An exoskeleton's sprung ankle needs a fork that stands on the footplate beside the shoe. Sizes are from the ankle axis: x sideways, y back, z up.

- Pivot: 28 mm wide, 29.1 mm over its washers and end play. It turns by 10 degrees each way on a 16 mm pin, in needle cups 22 mm outside and 12 mm long, centred at x = ±21. The cups must be shut in.
- Its tail hangs to z = -62. Metal must stop it 14 mm either side of the middle; rubber pads 25 × 20 × 8 mm, centred at z = -40, meet it first.
- Two springs, 25 mm across, stand at y = ±36 with their feet at z = -69, each pushing with up to 1.6 kN.
- Footplate: M6 screws come up at x = ±13, y = ±44, through sleeves 9 mm across, whose ends at z = -92 are the fork's seat. Round them lies 4 mm of rubber.
- The shoe's binding begins 32 mm to one side.

Loads: 176 Nm about the axis, up to 4.1 kN on either cup. In single stance 1.2 kN of weight bears on the shoe's middle, 88 mm to the side, so it pushes one cup down and the other up. 200 a year, both feet.

The fork takes pin, springs, pads and stops in one block, so their positions depend on one part only. I mill it from 7075-T6 and hard anodise it, with the bore for the cups masked: the layer would close it by up to 0.05 mm and spoil their fit.

Two ears stand 29.1 mm apart, with bosses 39 mm across and 54 mm over their faces. One reamed bore of 21.97 mm runs through both, so the cups line up. Three M3 threads in each face hold a cap over the cup.

Below the ears, a channel lets the tail swing. Its sides step in to lands at y = ±14 as metal stops, and back to y = ±20 above them as seats for the rubber pads. The floor between the ears lies at z = -34, which alone would leave the top 4 mm of each pad without backing, so from y = ±20 out to ±36 it rises to z = -30. The springs stand in pockets 27.5 mm across and 35 mm deep, which keep them from tipping. Through the raised floor the pockets widen to 28.5 mm: at full swing a spring's head moves 2 mm inward, so at z = -30 the spring leans in by 1.4 mm, and 27.5 mm would leave it only 1.25 mm. That leaves a wall of 1.75 mm behind the pad's top at its thinnest.

The base is 112 mm long. With screws 88 mm apart, 176 Nm puts 2 kN on each pair. Single stance also tips the fork toward the shoe, across screws only 26 mm apart: 1.2 kN × 75 / 26 pulls with 3.5 kN on the two far ones. The worst screw then carries 1.7 + 1 = 2.7 kN, well under the 9 kN or so to which an M6 screw of class 8.8 is tightened. The M6 threads are 14 mm deep. Above the feet the body narrows from 44 to 33 mm, and the feet are hollowed from below, to save mass. It is symmetrical, so it fits either foot.

CAD program (build123d, mm):

```python
"""Ankle fork."""

import math
from collections import namedtuple
from build123d import *

ANKLE_HEIGHT = 115
END_PLAY = 0.3                    # of the pivot between its thrust washers
FORK_HALF = 22
FORK_WAIST = 16.5
FORK_FLOOR = -34
ANKLE_BEARING = (16, 22, 12)
ANKLE_WASHER, WASHER_SEAT_X = (16.2, 26, 1.5), 12.9                 # thrust washers, sunk in the pivot's faces
FORK_GAP, FORK_BOSS_X, FORK_BOSS_R = WASHER_SEAT_X + ANKLE_WASHER[2] + END_PLAY / 2, 27, 19.5
FORK_FOOT = 15                    # the waist begins below the crown of the arch
ANKLE_CAP_SCREW_R = 15.3
ANKLE_CAP_SCREWS = (90, 210, 330)
ANKLE_TAIL, ANKLE_STOP_Y = 62, 14                                   # the pivot's tail, and the fork's lands that it meets
BUFFER_Y = 20
BUFFER_TOP = -30                  # the rubber pads' upper edge
SPRING_Y = 36
SPRING_D = 25
SPRING_FLOOR = -69
TREAD_T = 3
MIDSOLE_T = 5
FOOTPLATE_T = 11
ANKLE_SLEEVE = (6.2, 9, 15)
PLATE_TOP = -ANKLE_HEIGHT + TREAD_T + MIDSOLE_T + FOOTPLATE_T
FORK_LENGTH = 56
FORK_SCREW_Y = 44
FORK_SCREWS = [(x, y) for x in (-13, 13) for y in (-FORK_SCREW_Y, FORK_SCREW_Y)]
PITCH = {3: 0.5, 4: 0.7, 5: 0.8, 6: 1, 8: 1.25}
X = Vector(1, 0, 0)
Z = Vector(0, 0, 1)
CUT = Mode.SUBTRACT


def polar(r, degrees):
    return r * math.cos(math.radians(degrees)), r * math.sin(math.radians(degrees))


def rounded_corner(before, corner, after):
    """Start, middle and end of the arc that rounds a corner (u, v, r); the corner alone if it has no r."""
    p = Vector(*corner[:2])
    if len(corner) < 3 or not corner[2]:
        return [p]
    a, b = (Vector(*before[:2]) - p).normalized(), (Vector(*after[:2]) - p).normalized()
    half, r = math.acos(a.dot(b)) / 2, corner[2]
    return [p + a * (r / math.tan(half)), p + (a + b).normalized() * (r / math.sin(half) - r), p + b * (r / math.tan(half))]


def closed(stations):
    edges = []
    for here, following in zip(stations, stations[1:] + stations[:1]):
        if len(here) == 3:
            edges.append(Edge.make_three_point_arc(*here))
        if (here[-1] - following[0]).length > 1e-6:
            edges.append(Edge.make_line(here[-1], following[0]))
    face = Face(Wire(edges))
    return face if face.normal_at().Z > 0 else -face


def outline(*corners):
    """A sketch through corners (u, v), or (u, v, r) where they are rounded."""
    return closed([rounded_corner(corners[k - 1], c, corners[(k + 1) % len(corners)]) for k, c in enumerate(corners)])


def wrap(*circles):
    """A sketch drawn anticlockwise round circles (u, v, r) like a belt; a negative r is a hollow."""
    normals = [math.degrees(math.atan2(b[1] - a[1], b[0] - a[0]) - math.acos((a[2] - b[2]) / math.dist(a[:2], b[:2])))
               for a, b in zip(circles, circles[1:] + circles[:1])]
    stations = []
    for k, (u, v, r) in enumerate(circles):
        sweep = (normals[k] - normals[k - 1]) % 360 - (360 if r < 0 else 0)
        stations.append([Vector(u, v) + Vector(*polar(r, normals[k - 1] + sweep * f)) for f in ((0, 0.5, 1) if r else (0,))])
    return closed(stations)


def disc(d, u=0, v=0):
    return Face(Wire.make_circle(d / 2, Plane((u, v, 0))))


def rect(u0, u1, v0, v1, r=0):
    return outline((u0, v0, r), (u1, v0, r), (u1, v1, r), (u0, v1, r))


def centred(width, height, r=0):
    return rect(-width / 2, width / 2, -height / 2, height / 2, r)


def both_sides(*corners):
    return outline(*corners, *[(-c[0], *c[1:]) for c in reversed(corners)])


def pad_x(sketch, x0, x1, mode=Mode.ADD):
    """Extrudes a sketch in (y, z) from x0 to x1."""
    extrude(Plane.YZ.offset(x0) * sketch, x1 - x0, dir=X, mode=mode)


def pad_z(sketch, z0, z1, mode=Mode.ADD):
    """Extrudes a sketch in (x, y) from z0 to z1."""
    extrude(Plane.XY.offset(z0) * sketch, z1 - z0, dir=Z, mode=mode)


Bore = namedtuple("Bore", "kind at way d depth sink blind")
HOLE_TABLE = []


def hole(at, way, d, depth, kind="drill", sink=0, blind=False):
    """A hole from its mouth along a way. kind: drill, ream, socket (reamed down to the drill's point), bore, flat, tap or mouth (the far end of another); sink: diameter of a 90 degree mouth."""
    HOLE_TABLE.append(Bore(kind, tuple(at), tuple(way), d, depth, sink, blind))
    r = d / 2
    corners = [(0, 0), *([(sink / 2, 0), (r, sink / 2 - r)] if sink else [(r, 0)]), (r, depth)]
    if blind and kind in ("tap", "ream"):
        r, depth = (round(d - PITCH[d], 1) / 2, depth + 3 * PITCH[d]) if kind == "tap" else (r - 0.25, depth + 1)
        corners += [(r, corners[-1][1]), (r, depth)]
    corners.append((0, depth + (0.6 * r if blind else 0)))
    plane = Plane(at, z_dir=way)
    revolve(plane * (Plane.XZ * outline(*corners)), Axis(at, way), mode=CUT)


def tapped(at, way, m, depth, blind=True):
    hole(at, way, m, depth, "tap", blind=blind)


def reamed(at, way, d, depth, blind=False):
    """With a lead-in; the fit is given where it is called."""
    hole(at, way, d, depth, "ream", d + 0.8, blind)


base, land = PLATE_TOP - FOOTPLATE_T + ANKLE_SLEEVE[2], 6 - ANKLE_TAIL
with BuildPart() as part:
    pad_x(wrap((-FORK_LENGTH, base, 0), (FORK_LENGTH, base, 0), (SPRING_Y + 5, -38, 12), (0, 0, 20), (-SPRING_Y - 5, -38, 12)), -FORK_HALF, FORK_HALF)
    pad_x(disc(2 * FORK_BOSS_R), -FORK_BOSS_X, FORK_BOSS_X)
    pad_z(centred(2 * FORK_GAP, 120), FORK_FLOOR, 30, CUT)
    pad_z(centred(2 * FORK_GAP, 2 * SPRING_Y), FORK_FLOOR, BUFFER_TOP)   # the raised floor backs the pads to their top
    pad_x(both_sides((36, base), (36, -76, 6), (20, -74, 6), (ANKLE_STOP_Y, -ANKLE_TAIL - 3, 2), (ANKLE_STOP_Y, land), (BUFFER_Y, land, 5.7), (BUFFER_Y, -24, 5.7)),
          -FORK_HALF, FORK_HALF, CUT)
    for side in (-1, 1):
        pad_x(rect(-70, 70, base + FORK_FOOT, FORK_FLOOR - 8), side * FORK_WAIST, side * FORK_HALF, CUT)
        for a in ANKLE_CAP_SCREWS:
            tapped((side * FORK_BOSS_X, *polar(ANKLE_CAP_SCREW_R, a)), X * -side, 3, 7.5)
    reamed((FORK_BOSS_X, 0, 0), -X, ANKLE_BEARING[1] - 0.03, 2 * FORK_BOSS_X)   # R6, both ears in line
    hole((-FORK_BOSS_X, 0, 0), X, ANKLE_BEARING[1] - 0.03, 1, "mouth", ANKLE_BEARING[1] + 0.8)
    for y in (-SPRING_Y, SPRING_Y):   # spring pockets
        hole((0, y, BUFFER_TOP), -Z, SPRING_D + 3.5, BUFFER_TOP - FORK_FLOOR, "flat")   # wider through the raised floor, where the spring leans in
        hole((0, y, FORK_FLOOR), -Z, SPRING_D + 2.5, FORK_FLOOR - SPRING_FLOOR, "flat")
    for y in (-FORK_SCREW_Y, FORK_SCREW_Y):   # the feet are hollow
        hole((0, y, base), Z, 13, SPRING_FLOOR - base - 7, blind=True)
    for x, y in FORK_SCREWS:
        tapped((x, y, base), Z, 6, 14)

result = part.part
```
